A stepper motor stands upright, shaft down, and drives a belt that runs off backward; this part carries it on four posts and lets the belt be tightened by 1 mm either way. From the motor's axis, on the posts' tops, the posts take M4 screws at x ±27, y ±11. The motor is 42.3 mm square, with a 22 mm pilot 2 mm high and M3 threads 4.5 mm deep at ±15.5 mm both ways. A cover stands 23.5 mm in front and 40 mm to either side, and a moving arm comes down 23 mm behind. The belt pulls with up to 53 N of working force. We make 300 robots a year.

The posts stand outside the motor's body, so their screws can be reached from above with the motor in place. That sets the width: 66 mm leaves 3.75 mm of metal beyond each slot.

The depth is 41 mm. With 1 mm of adjustment the plate reaches 21.5 mm from the mid position, clear of the cover in front and the arm behind.

The adjustment lies in the posts' slots, 6.5 x 4.5 mm along the belt. The motor itself sits in a close 22.1 mm bore, so its pilot takes the belt's pull and the M3 screws only clamp.

I choose 4 mm 6061. It holds the 2 mm pilot fully, and an M3 x 8 screw from below enters the motor by 4 mm, short of the threads' end.

The outline, slots and holes are laser-cut, the pilot bore is finished on the mill, and the plate is anodised.

The part in build123d (millimetres):

```python
"""R motor plate."""

from build123d import *

CLEARANCE = {2: 2.4, 3: 3.4, 4: 4.5, 5: 5.5, 6: 6.6, 8: 9}
NEMA_17 = dict(side=42.3, square=31, pilot=22, boss=2, shaft=5, reach=24, flat=17)
LEAD_IN = 0.4
UP = (0, 0, 1)
AFT = (0, 1, 0)
RIGHT = (1, 0, 0)


def both(v, about=0):
    return about - v, about + v


def grid(us, vs):
    return [(u, v) for u in us for v in vs]


def motor_holes(nema, x=0, y=0):
    return grid(both(nema["square"] / 2, x), both(nema["square"] / 2, y))


R_MOTOR_Y = -40
R_PLATE_T = 4
R_POSTS = grid(both(27), both(11, R_MOTOR_Y))


def facing(way, points):
    return [Location(Plane(origin=p, z_dir=way)) for p in points]


def top(z, spots):
    return facing(UP, [(x, y, z) for x, y in spots])


def outline(*corners):
    """A polygon; a third number is that corner's radius."""
    with BuildSketch() as flat:
        Polygon(*[c[:2] for c in corners], align=None)
        for u, v, radius in (c for c in corners if len(c) > 2):
            fillet(flat.vertices().sort_by_distance((u, v, 0))[0], radius)
    return flat.sketch


def rectangle(u0, u1, v0, v1, radius=0):
    r = (radius,) if radius else ()
    return outline((u0, v0, *r), (u1, v0, *r), (u1, v1, *r), (u0, v1, *r))


def window(u, v, w, h, radius=0):
    return rectangle(*both(w / 2, u), *both(h / 2, v), radius)


def slots(spots, length, width, angle=0):
    with BuildSketch() as flat:
        with Locations(*spots):
            SlotOverall(length, width, rotation=angle)
    return flat.sketch


def slab(axis, sketch, start, end, mode=Mode.ADD):
    """Extrudes a sketch along x (drawn in y, z), y (drawn in x, z) or z (drawn in x, y)."""
    plane, way = {"x": (Plane.YZ.offset(start), RIGHT), "y": (Plane.XZ.offset(-start), AFT), "z": (Plane.XY.offset(start), UP)}[axis]
    extrude((plane.location * sketch).faces(), amount=end - start, dir=way, mode=mode)


def cut(axis, sketch, start, end):
    slab(axis, sketch, start, end, Mode.SUBTRACT)


def turned(*profile):
    """A solid of revolution about z from (diameter, z) points."""
    with BuildPart() as solid:
        with BuildSketch(Plane.XZ):
            Polygon(*[(d / 2, z) for d, z in profile], align=None)
        revolve(axis=Axis.Z)
    return solid.part


def sink(places, *profile):
    """Holes of this (diameter, depth) profile."""
    tool = turned((0, 0), *[(d, -depth) for d, depth in profile])
    with Locations(*places):
        add(tool, mode=Mode.SUBTRACT)


def drill(places, d, depth):
    sink(places, (d, 0), (d, depth), (0, depth))


def clear(places, m, depth):
    drill(places, CLEARANCE[m], depth)


def seat(places, d, depth):
    """A reamed or bored hole with its lead-in."""
    sink(places, (d + 2 * LEAD_IN, 0), (d, LEAD_IN), (d, depth), (0, depth))


with BuildPart() as plate:
    slab("z", window(0, 0, 66, 41, 3), 0, R_PLATE_T)
    seat(top(R_PLATE_T, [(0, 0)]), NEMA_17["pilot"] + 0.1, R_PLATE_T)
    clear(top(R_PLATE_T, motor_holes(NEMA_17)), 3, R_PLATE_T)
    cut("z", slots([(x, y - R_MOTOR_Y) for x, y in R_POSTS], CLEARANCE[4] + 2, CLEARANCE[4], 90), 0, R_PLATE_T)  # to tighten the belt

result = plate.part
```
